A soap dispenser has six identical check valves, and this piece holds the ball and spring of each, so 360,000 are needed a year. From the end face of an 11.6 mm tube, the pocket is 9 mm wide with slight draft, flares at its mouth by 0.22 mm a side over the first 0.6 mm, has a locking groove 0.22 mm deep at 1.7 to 2.1 mm, whose sides slope out to 1.5 and 2.9 mm, and ends at 5.7 mm in a conical seat; the 5 mm ball rests with its centre 5.66 mm in and should drop 1.5 mm to open, against a 4 mm wide spring that is 3.63 mm long when the valve is shut. Three valves let soap fall into the hand through a 13 mm opening whose edge is 6 mm below the tube, and must pull out with pliers for cleaning; the other three plug into a seal for a 6 mm tip, 3 mm below the tube, above a floor at 6.7 mm, with a 45° cone round the tube's end. Pressure reaches 2.5 bar, and the ports must be at least 3 mm wide.

One shape has to drip cleanly in one place and plug in at the other. A tip 6 mm across and 4.5 mm long does both, and gives pliers a grip. Above it, a 1.5 mm flange stops against the tube; its chamfered edge sits on the socket's cone.

The plug is 9.2 mm across, a 0.2 mm press fit that seals, and a small ring snaps into the groove to hold it.

Inside, three ribs do the rest. They guide the ball, stop it after 1.5 mm, and carry the spring 0.3 mm above the tube's end, so that soap can pass beneath the last coil. The room round the ball is 7 mm wide; even less the ribs, its ring is about twice the area of the 3.2 mm port below.

PP withstands soap and is soft enough for the ring to strip from an injection mould with no slides. A simple two-part mould won't do, though: it would trap the plug's 1.1 mm wall between core and cavity. The core must be drawn back first, so that the wall can give inward by the ring's 0.22 mm.

CAD program (OpenSCAD, mm):

```openscad
/* Nozzle. Holds a ball and its spring in the end of a tube. z = 0 lies on the tube's end, and z points up into it */

$fn = 96;

CORE_DRAFT = 0.8;
SLOPE = tan(CORE_DRAFT);
PLAY = 0.2;
PRESS = 0.2;  // interference on a diameter
BARB = 0.22;  // the ring that locks a pressed piece
BALL_D = 5;
LIFT = 1.5;
PORT_D = 3.2;
CAGE_D = 7;
PLUG_D = 9;
TUBE_D = 11.6;
SEAT = 5.7;  // foot of the 90 degree seat
BALL_Z = SEAT + CAGE_D / 2 - BALL_D / sqrt(2);
FLANGE_T = 1.5;
FLANGE_LEAD = 0.9;
TIP_D = 6;
TIP_L = 4.5;
NOZZLE_FLOOR = -1.6;
SPRING_FOOT = 0.3;
VALVE_SPRING_OUTER = 4;

plug = (PLUG_D + PRESS) / 2;
top = SEAT - 0.1;
tip = -FLANGE_T - TIP_L;
spring_r = VALVE_SPRING_OUTER / 2 + 0.1;
ball_r = BALL_D / 2 + 0.15;
stop = BALL_Z - LIFT - sqrt(pow(BALL_D, 2) / 4 - pow(spring_r, 2));

// The side of a nozzle's plug, or of its seat: a lead-in, and a slight taper with a ring that locks it.
function barbed_seat(radius, top) =
    let (steps = [[0, BARB], [0.6, 0], [1.5, 0], [1.7, BARB], [2.1, BARB], [2.9, 0], [top, 0]])
    [for (s = steps) [radius - s[0] * SLOPE + s[1], s[0]]];

module body() {
    rotate_extrude()
        polygon(concat(
            [
                [PORT_D / 2 + 0.1, tip],
                [TIP_D / 2 - 0.5, tip],
                [TIP_D / 2, tip + 0.8],
                [TIP_D / 2 + 0.05, -FLANGE_T],
                [TUBE_D / 2 - FLANGE_LEAD, -FLANGE_T],
                [TUBE_D / 2, FLANGE_LEAD - FLANGE_T],
                [TUBE_D / 2, 0]
            ],
            barbed_seat(plug, top),
            [
                [CAGE_D / 2, top],
                [CAGE_D / 2 - 0.1, PLAY],
                [PORT_D / 2, NOZZLE_FLOOR]
            ]
        ));
}

module rib() {
    rotate([90, 0, 0])
        linear_extrude(height = 2 * 0.45, center = true)
            polygon([
                [PORT_D / 2, NOZZLE_FLOOR],
                [plug - 0.5, -1],
                [plug - 0.5, top],
                [ball_r + 0.1, top],
                [ball_r, stop],
                [spring_r, stop],
                [spring_r, SPRING_FOOT],
                [PORT_D / 2, SPRING_FOOT]
            ]);
}

module nozzle() {
    union() {
        body();
        // three ribs guide the ball, end its lift, and hold the spring above the funnel, so that the soap passes under it
        for (a = [0, 120, 240])
            rotate([0, 0, a])
                rib();
    }
}

nozzle();
```
